In a toy's gear case the drive must turn a corner, from a motor lying lengthwise to gears on crosswise pins. Your gear does that. It also slows 10,500 rpm to 3,750 and drives the next wheel.

Measure along your gear's axis from the motor's axis, positive to the left. The gear runs loose on a fixed 2 mm steel pin, between case bosses at −1.1 and +7.9 mm. The acetal motor pinion has 10 teeth of module 0.5, 6.2 mm over the tips and 4.05 mm at the root. It lies between 3.0 and 10.1 mm from your axis.

You drive a 36-tooth acetal wheel, module 0.5, at 11.5 mm centres and 3.6:1. It lies from 5.6 to 7.8 mm. Its hub, from 2.4 to 5.6 mm, leaves you a radius of 8.3 mm.

Torque is at most 2.3 mN m. Greased. Make it for 200,000 toys a year, one in each.

The two speeds ask for 28 face teeth and a ten-tooth pinion. Moulding them as one piece saves a joint. Nylon suits because both mates are acetal, and unlike plastics wear less on each other.

The face teeth stand from 6.9 to 7.9 mm radius. Further in than about 6.6 mm the motor pinion would roll inside its base circle and no longer mesh truly. Further out, the next gear's hub is in the way. The teeth are 1.15 mm high on a disc 16 mm across and 1.3 mm thick.

The pinion behind the disc is 3.2 mm long and covers the whole next wheel. On the other side a 4 mm hub runs to −1 mm. The gear is thus guided over 8.8 mm of pin, with a 2.1 mm bore and 0.2 mm of end play.

The rim has a flat 7.6 mm from the axis for the gate. Its mark stays below the rim there and passes the neighbouring hub, and both thrust faces stay clean.

CAD program (CadQuery, mm):

```python
"""Crown gear."""

import math
import cadquery as cq

DRAFT = 1
MODULE, PRESSURE, SHIFT, TOPPING, BACKLASH = 0.5, 20, 0.3, 0.14, 0.08
PINION_TEETH = 10
CROWN_TEETH = 28
PIN_RUN = 2.1
HUB_D = 4
CROWN_LEVELS, CROWN_RING = (-1, 2.15, 3.3, 4.6, 7.8), (6.9, 7.9)  # hub, tips, roots, back, pinion's end
CROWN_FLAT = 7.6  # on the rim, from the axis: the gate's mark lies sunk there and passes the second gear's hub


def polar(length, degrees):
    return length * math.cos(math.radians(degrees)), length * math.sin(math.radians(degrees))


def involute(degrees):
    return math.tan(math.radians(degrees)) - math.radians(degrees)


def half_tooth(teeth, shift, radius):
    """Half the angle, in radians, that a tooth takes up at a radius."""
    base = MODULE * teeth / 2 * math.cos(math.radians(PRESSURE))
    at_pitch = (math.pi / 2 + 2 * shift * math.tan(math.radians(PRESSURE)) - BACKLASH / 2 / MODULE) / teeth
    return at_pitch + involute(PRESSURE) - involute(math.degrees(math.acos(min(base / radius, 1))))


def toothed(teeth, levels):
    """A spur pinion with a tooth on +X, shifted out and topped."""
    pitch = MODULE * teeth / 2
    root, tip = pitch + MODULE * (SHIFT - 1.25), pitch + MODULE * (SHIFT + 1 - TOPPING)
    foot = max(pitch * math.cos(math.radians(PRESSURE)), root + 0.1)

    def flank_points(tooth, way):
        return [
            polar(r, 360 * tooth / teeth + way * math.degrees(half_tooth(teeth, SHIFT, r)))
            for r in (root, foot, (foot + tip) / 2, tip)
        ]

    wheel = cq.Workplane("XY", origin=(0, 0, levels[0])).moveTo(*flank_points(0, -1)[0])
    for k in range(teeth):
        rising, falling, following = flank_points(k, -1), flank_points(k, 1), flank_points(k + 1, -1)
        wheel = (
            wheel.lineTo(*rising[1])
            .threePointArc(rising[2], rising[3])
            .threePointArc(polar(tip, 360 * k / teeth), falling[3])
            .threePointArc(falling[2], falling[1])
            .lineTo(*falling[0])
            .threePointArc(polar(root, 360 * (k + 0.5) / teeth), following[0])
        )
    return wheel.close().extrude(levels[1] - levels[0])


def crown_section(radius):
    """Across a crown tooth at a radius: the rack that the motor's pinion rolls on there."""
    rolling = radius * PINION_TEETH / CROWN_TEETH
    slope = math.tan(math.acos(MODULE * PINION_TEETH / 2 * math.cos(math.radians(PRESSURE)) / rolling))
    pitch = 2 * math.pi * radius / CROWN_TEETH
    rolled = pitch - 2 * rolling * half_tooth(PINION_TEETH, SHIFT, rolling) - BACKLASH
    tip, root = (min(rolled + 2 * (z - rolling) * slope, pitch - 0.3) / 2 for z in CROWN_LEVELS[1:3])
    return cq.Wire.makePolygon(
        [
            cq.Vector(radius, -root, CROWN_LEVELS[2]),
            cq.Vector(radius, -tip, CROWN_LEVELS[1]),
            cq.Vector(radius, tip, CROWN_LEVELS[1]),
            cq.Vector(radius, root, CROWN_LEVELS[2]),
        ],
        close=True,
    )


hub, _, roots, back, end = CROWN_LEVELS

tooth = cq.Solid.makeLoft([crown_section(radius) for radius in CROWN_RING], True)
teeth = cq.Workplane("XY").polarArray(0, 0, 360, CROWN_TEETH).eachpoint(lambda loc: tooth.moved(loc))
flat = cq.Workplane("XY", origin=(CROWN_FLAT, 0, hub)).box(
    1, 2 * CROWN_RING[1], back - hub, centered=(False, True, False)
)
hub_post = cq.Solid.makeCone(
    HUB_D / 2,
    HUB_D / 2 + (roots - hub) * math.tan(math.radians(DRAFT)),
    roots - hub,
    pnt=cq.Vector(0, 0, hub),
)
bore = cq.Workplane("XY", origin=(0, 0, hub)).circle(PIN_RUN / 2).extrude(end - hub)

crown = (
    cq.Workplane("XY", origin=(0, 0, roots))
    .circle(CROWN_RING[1] + 0.1)
    .extrude(back - roots)
    .union(teeth)
    .cut(flat)
    .union(cq.Workplane(obj=hub_post))
    .union(toothed(PINION_TEETH, (back, end)))
    .cut(bore)
)

# lead-in at the bore's mouth
crown = crown.faces("<Z").edges(cq.selectors.RadiusNthSelector(0)).chamfer(0.3)

result = crown
```
